This is the floor of the electronics box at the front of a spraying robot. Datum: the deck's front edge is x = 0, rearward positive; y = 0 is the centre line. The floor lies on the deck and reaches out in front of it.

- Two box posts stand on it at x = -45, y = ±199, with M6 threads in their ends. Each brings about 50 N.
- Two legs hold it up from below, with M5 threads at x = -54 and -34, y = ±107.
- The deck has M5 threads at x = 18 and 90, y = ±150, and two openings between x = 16 and 100, y = ±28 to ±136, that must be covered.
- Cables rise through a grommet, 34 mm across, at x = 96, y = 0.
- A cross bar begins at x = 115. The box's panels reach x = -62 and y = ±216.

The electronics give off 80 W and need cool air from below, but no rain. Five a year.

A flat plate does all of this, so it is laser-cut from 4 mm 5052 and powder coated, with no bends. It measures 180.5 x 432 mm: flush with the side panels, 4 mm past the front one, and half a millimetre short of the cross bar.

The posts stand 92 mm outside the legs, so the strip in front of the deck bends. With 50 N that is 4.6 N m on a section 66 mm wide, less two 5.5 mm screw holes, and 4 thick: about 31 MPa. Between the legs the air slots leave 26 mm of width, which gives about 66 MPa. Both are low for this alloy.

Air comes in where the plate overhangs the deck and rain can't fall in: eleven slots of 40 x 5 mm, 21 cm² in all, between the two legs. For the cables I cut a 42 mm wide notch that is open to the rear edge. It clears the grommet, and the plate can be lifted off without unthreading the leads.

The model, in OpenSCAD:

```openscad
/*
Base plate.

x = 0 lies 380 mm behind the deck's front edge, so that edge is at x = -380 here; x points rearward, and z = 0 is the deck's top.
*/

$fn = 96;

SIDES = [-1, 1];
CLEAR = [[3, 3.4], [4, 4.5], [5, 5.5], [6, 6.6], [8, 9]];  // clearance holes by thread
BRACKET_Y = 107;
TOWER_GROMMET = [-284, 0];
POST = 30;
POST_FRONT = -425;
POST_REAR = -250;
LOWER_POST_Y = 199;
BASE_PLATE_T = 4;
PANEL_T = 2;
BASE_FRONT = -446;
BASE_SCREWS = [for (x = [-362, -290], side = SIDES) [x, side * 150]];
LEG_X = -424;
LEG_L = 40;

LOWER_POSTS = [for (side = SIDES) [POST_FRONT, side * LOWER_POST_Y]];
LEG_SCREWS = [for (side = SIDES, end = SIDES) [LEG_X + end * LEG_L / 4, side * BRACKET_Y]];

length = POST_REAR - POST / 2 - 0.5 - BASE_FRONT;
width = 2 * (LOWER_POST_Y + POST / 2 + PANEL_T);

// Round holes at the given points.
module holes(points, diameter) {
    for (p = points)
        translate(p) circle(d = diameter);
}

// Slot along x, centred, with its overall length.
module slot(length, width) {
    hull()
        for (side = SIDES)
            translate([side * (length - width) / 2, 0]) circle(d = width);
}

linear_extrude(BASE_PLATE_T)
    difference() {
        translate([BASE_FRONT, -width / 2])
            offset(r = 2) offset(delta = -2)
                square([length, width]);
        translate([TOWER_GROMMET[0] + 20, 0]) slot(82, 42);
        holes(LOWER_POSTS, lookup(6, CLEAR));
        holes(concat(LEG_SCREWS, BASE_SCREWS), lookup(5, CLEAR));
        // air inlet under the overhang
        for (i = [-5:5])
            translate([-408, i * 14]) slot(40, 5);
    }
```
